When a robotic mower of 7.9 kg backs into a wall or a leg at 0.31 m/s, something soft has to meet it first, in sun and rain, on 4,000 machines a year. The part sits on the tail of the outer cover, a nearly upright wall 3.5 mm thick and about 340 mm wide; in mm from the ground under the blade axis, its outer face lies about 176 behind the axis at y 0, 163 at y ±100 and 180 at y ±153. It must hide the wall's lower edge, which is at z 50 in the middle, 95 at y ±116 and 87 at y ±155, and the wall offers 5 mm holes, all running lengthwise, at (y,z) (0,64), (±80,94), (±143,99) and (±160,98). Inside the wall, the mower's body reaches 164 behind the axis at y 0, and the rear wheels reach 155. Beyond y ±150 the wheel openings cut off cover and bumper alike, all but the studs, wherever they lie less than 176 (at z 84) to 171 (at z 113) behind the axis.

The blow is small, ½ × 7.9 × 0.31² = 0.38 J, so a solid rubber band is enough. EPDM stands sun and rain.

The band is 6 mm thick at z 80 and thins toward its ends. Its outer face stands upright while the cover leans away above, so lengthwise it grows to about 16 mm at the upper edge near y ±92. Its back follows the cover's face. Its lower edge hangs 4 mm below the cover's, so the cut edge stays hidden along the whole wave.

Seven studs hold it without screws. Each has a 7.5 mm barb behind a 5 mm neck and a tail, 4.5 mm thick and 25 mm long, by which it is pulled through from inside. A bare tip is too short for that: swelling from 3 to 7.5 mm over 6 mm, it fills the 5 mm hole after 6 × 2 / 4.5 = 2.7 mm and never comes out of the 3.5 mm wall. With the tail, the taper swells from 4.5 to 7.5 mm over its 6 mm and fills the hole only after 25 + 6 × 0.5 / 3 = 26 mm, when about 22 mm stand inside to grip. Once the barb is through, each tail is cut off where it meets the taper: the mower's body stands only 3 mm from there at the middle stud, and uncut tails at y ±160 would run into the rear wheels. The barb's ledge is cut parallel to the cover's inner face and sits 0.3 mm tight, so it presses all round even where the wall curves away.

All the studs point lengthwise, so a two-part mould opens along them and the soft barbs strip out.

The part in CadQuery (millimetres):

```python
"""Rear bumper."""

import math
import cadquery as cq

SHELL_WALL, SKIRT_Z, SKIRT_DRAFT = 3.5, 38, 2
FRONT_ARCH = dict(x=78, z=87, outer=-5, inner=-2, rows=[(0, 76), (40, 80), (60, 85), (80, 94), (100, 113), (122, 120), (136, 117), (144, 110), (149, 100), (154, 93), (180, 89)])
REAR_ARCH = dict(x=-76, z=93, outer=-14, inner=7, rows=[(0, 70), (65, 75), (95, 85), (125, 103), (153, 118), (165, 116), (172, 111), (177, 102), (180, 94)])
HUMP_Z, HUMP_FULL = 80, 2.1
HUMP = [(0, 171, 176, 111), (15, 167, 176, 110), (30, 158, 175, 107), (45, 150, 174, 101), (60, 143, 172, 95), (80, 135, 169, 89), (100, 125, 163, 85), (125, 110, 140, 74), (180, 80, 80, 50)]
CREASE_BLEND, HUMP_BLEND = 5, 14
SKIN_ROWS = [*range(0, 121, 10), 128, 134, 139, 143, 146, 149, 153, 158, 163, 168, 172, 175, 178, 180]
REAR_LIP = dict(x=-59, z=80, long=117, high=118, y=150)  # the wheel opening, cut from y outward
BUMPER_T = 6
BUMPER_END_T = 3
BUMPER_TAPER = 20
REAR_BUMPER = dict(way=-1, end=175, lower=[(0, 46), (25, 46.5), (45, 49), (65, 57), (86, 72), (102, 85), (116, 91), (128, 89), (140, 86), (155, 83), (168, 85), (177, 90), (183, 100)],
                   peak=[(0, 85), (9, 81), (19, 69)], upper=[(19, 69), (34, 73), (50, 82), (63, 93), (76, 103), (92, 111), (108, 115), (130, 112), (153, 110), (183, 113)], studs=[(0, 64), (80, 94), (143, 99), (160, 98)])
STUD_D, BARB_D, BARB_L, BARB_SQUEEZE = 5, 7.5, 6, 0.3  # pulled through from inside
TAIL_D, TAIL_L = 4.5, 25  # to pull on; cut off where it meets the taper, once the barb is through


def tan(degrees):
    return math.tan(math.radians(degrees))


def turned(*points):
    """A round body about z, from its half section."""
    return cq.Workplane("XZ").polyline(points).close().revolve(360, (0, 0), (0, 1))


def faired(rows, y):
    """The sizes of a table at |y|, on curves that pass through its rows and never overshoot them."""
    y = abs(y)
    k = min(sum(r[0] <= y for r in rows), len(rows) - 1) - 1
    rate = lambda i, c: (rows[i + 1][c] - rows[i][c]) / (rows[i + 1][0] - rows[i][0])

    def slope(i, c):
        if i in (0, len(rows) - 1):
            return rate(i - 1, c) if i else 0
        p, q = rate(i - 1, c), rate(i, c)
        return 2 * p * q / (p + q) if p * q > 0 else 0

    h = rows[k + 1][0] - rows[k][0]
    t = (y - rows[k][0]) / h
    return [(1 + 2 * t) * (1 - t) ** 2 * rows[k][c] + t * (1 - t) ** 2 * h * slope(k, c) + t * t * (3 - 2 * t) * rows[k + 1][c] + t * t * (t - 1) * h * slope(k + 1, c) for c in range(1, len(rows[0]))]


def ovals(y):
    """Rear arch, front arch and hump at y: centre x and z, reach backward and forward, height, fullness."""
    (rear,), (front,), (nose, tail, rise) = faired(REAR_ARCH["rows"], y), faired(FRONT_ARCH["rows"], y), faired(HUMP, y)
    return [(REAR_ARCH["x"], REAR_ARCH["z"], rear + REAR_ARCH["outer"], rear + REAR_ARCH["inner"], rear, 2),
            (FRONT_ARCH["x"], FRONT_ARCH["z"], front + FRONT_ARCH["inner"], front + FRONT_ARCH["outer"], front, 2),
            (0, HUMP_Z, tail, nose, rise, HUMP_FULL)]


def gaps(x, y, z, lean=tan(SKIRT_DRAFT) / HUMP[0][1]):
    """About how far a point lies outside each of the three ovals."""
    x *= 1 + (z - HUMP_Z) * lean
    return [((abs((x - cx) / (ahead if x > cx else behind)) ** n + (max(z - cz, 0) / high) ** n) ** (1 / n) - 1) * high for cx, cz, behind, ahead, high, n in ovals(y)]


def outside(x, y, z):
    """About how far a point lies outside the skin: the three ovals, with blends where they meet."""
    blend = lambda a, b, size: min(a, b) - size / 3 * max(1 - abs(a - b) / (2 * size), 0) ** 3
    rear, front, hump = gaps(x, y, z)
    return blend(blend(rear, front, CREASE_BLEND), hump, HUMP_BLEND)


def crossing(f, low, high):
    """Where f turns from negative to positive."""
    for _ in range(19):
        middle = (low + high) / 2
        low, high = (middle, high) if f(middle) < 0 else (low, middle)
    return low


def skin_normal(x, y, z, step=0.25):
    return cq.Vector(outside(x + step, y, z) - outside(x - step, y, z), outside(x, y + step, z) - outside(x, y - step, z), outside(x, y, z + step) - outside(x, y, z - step)).normalized()


def skin_x(way, y, z):
    return way * crossing(lambda x: outside(way * x, y, z), 60, 220)


def skin_section(y, count=26):
    """Points of the section at y, from nose to tail; they crowd at the crease between the arches."""
    spot = lambda r, a: (r * math.cos(a), y, SKIRT_Z + r * math.sin(a))
    ray = lambda a: spot(crossing(lambda r: outside(*spot(r, a)), 40, 260), a)
    crease = crossing(lambda a: (g := gaps(*ray(a)))[1] - g[0], 1, 2)
    shares = [(k > 0, abs(k) / count) for k in range(-count, count + 1)]
    return [cq.Vector(*ray(crease + (math.pi * behind - crease) * (0.3 * u + 1.4 * u ** 2 - 0.7 * u ** 3))) for behind, u in shares]


def skin():
    """All that lies under the shell's outer face: one loft from side to side."""
    half = [skin_section(y) for y in SKIN_ROWS]
    rows = [[cq.Vector(p.x, -p.y, p.z) for p in row] for row in half[:0:-1]] + half
    sections = [cq.Wire.assembleEdges([cq.Edge.makeSpline(row, parameters=list(range(len(row))))]) for row in rows]
    face = cq.Workplane(obj=cq.Solid.makeLoft(sections)).faces("%BSPLINE").val()
    return cq.Solid.extrudeLinear(face, cq.Vector(0, 0, -250))


def both_sides(rows, lift=0):
    return [(-y, z + lift) for y, z in rows[:0:-1]] + [(y, z + lift) for y, z in rows]


def wheel_openings(lip):
    """What is cut away over the wheels of both sides."""
    x, z = lip["x"], lip["z"] + 4
    reach = lip["long"] * math.sqrt(1 - (4 / lip["high"]) ** 2)
    plane = cq.Workplane("XZ", origin=(0, -lip["y"], 0))
    above = plane.center(x, z + 200).rect(400, 400).extrude(120)
    below = plane.polyline([(x - reach - 12, -300), (x + reach + 12, -300), (x + reach, z), (x - reach, z)]).close().extrude(120)
    opening = plane.center(x, lip["z"]).ellipse(lip["long"], lip["high"]).extrude(120).intersect(above).union(below)
    return opening.mirror("XZ", union=True)


def stud_places(bumper):
    """Where the studs pass the shell's outer face, pointing inward."""
    way = bumper["way"]
    return [cq.Plane(origin=(skin_x(way, y, z), y, z), normal=(-way, 0, 0)) for y, z in both_sides(bumper["studs"])]


def bumper_plan(bumper):
    """All that lies behind the bumper's upright outer face."""
    way, half = bumper["way"], []
    for y in [*(y for y in SKIN_ROWS if y < bumper["end"] - 1), bumper["end"]]:
        x = skin_x(way, y, HUMP_Z)
        n = skin_normal(x, y, HUMP_Z)
        thick = BUMPER_END_T + (BUMPER_T - BUMPER_END_T) * min((bumper["end"] - y) / BUMPER_TAPER, 1)
        half.append((x + thick * n.x, y + thick * n.y))
    line = [(x, -y) for x, y in half[:0:-1]] + half
    (x, y), back = half[-1], way * 100
    return (
        cq.Workplane("XY")
        .moveTo(*line[0])
        .spline(line[1:], includeCurrent=True)
        .lineTo(back, y + 10)
        .lineTo(back, -y - 10)
        .close()
        .extrude(160)
    )


def barbed_stud(place):
    """Its ledge lies parallel to the shell's inner face, and presses on it all round."""
    n, r = skin_normal(*place.origin.toTuple()), BARB_D / 2
    rim = (SHELL_WALL + r * math.hypot(n.y, n.z)) / abs(n.x) + 0.6
    barb = turned((0, 0), (r, 0), (r, rim), (TAIL_D / 2, rim + BARB_L), (TAIL_D / 2, rim + BARB_L + TAIL_L), (0, rim + BARB_L + TAIL_L))
    pin = turned((0, -3), (STUD_D / 2, -3), (STUD_D / 2, rim), (0, rim))
    ledge = cq.Plane(origin=place.origin - n * (SHELL_WALL - BARB_SQUEEZE), normal=n * -1)
    inside = cq.Workplane(ledge).rect(100, 100).extrude(100)
    return (
        cq.Workplane(obj=barb.val().moved(place.location))
        .intersect(inside)
        .union(cq.Workplane(obj=pin.val().moved(place.location)))
    )


def bumper_band(bumper):
    """The wavy band between the bumper's edges, outside the shell, with its studs."""
    way, lower, upper = bumper["way"], both_sides(bumper["lower"]), bumper["upper"]
    peak = both_sides(bumper["peak"])
    band = (
        cq.Workplane("YZ", origin=(way * 130, 0, 0))
        .moveTo(*lower[0])
        .spline(lower[1:], includeCurrent=True)
        .lineTo(*upper[-1])
        .spline(upper[-2::-1], includeCurrent=True)
        .spline(peak[-2::-1], includeCurrent=True)
        .spline([(-y, z) for y, z in upper[1:]], includeCurrent=True)
        .close()
        .extrude(way * 90)
        .cut(cq.Workplane(obj=skin()))
        .cut(wheel_openings(REAR_LIP))
    )
    for place in stud_places(bumper):
        band = band.union(barbed_stud(place))
    return band


bumper = REAR_BUMPER

result = bumper_band(bumper).intersect(bumper_plan(bumper))
```
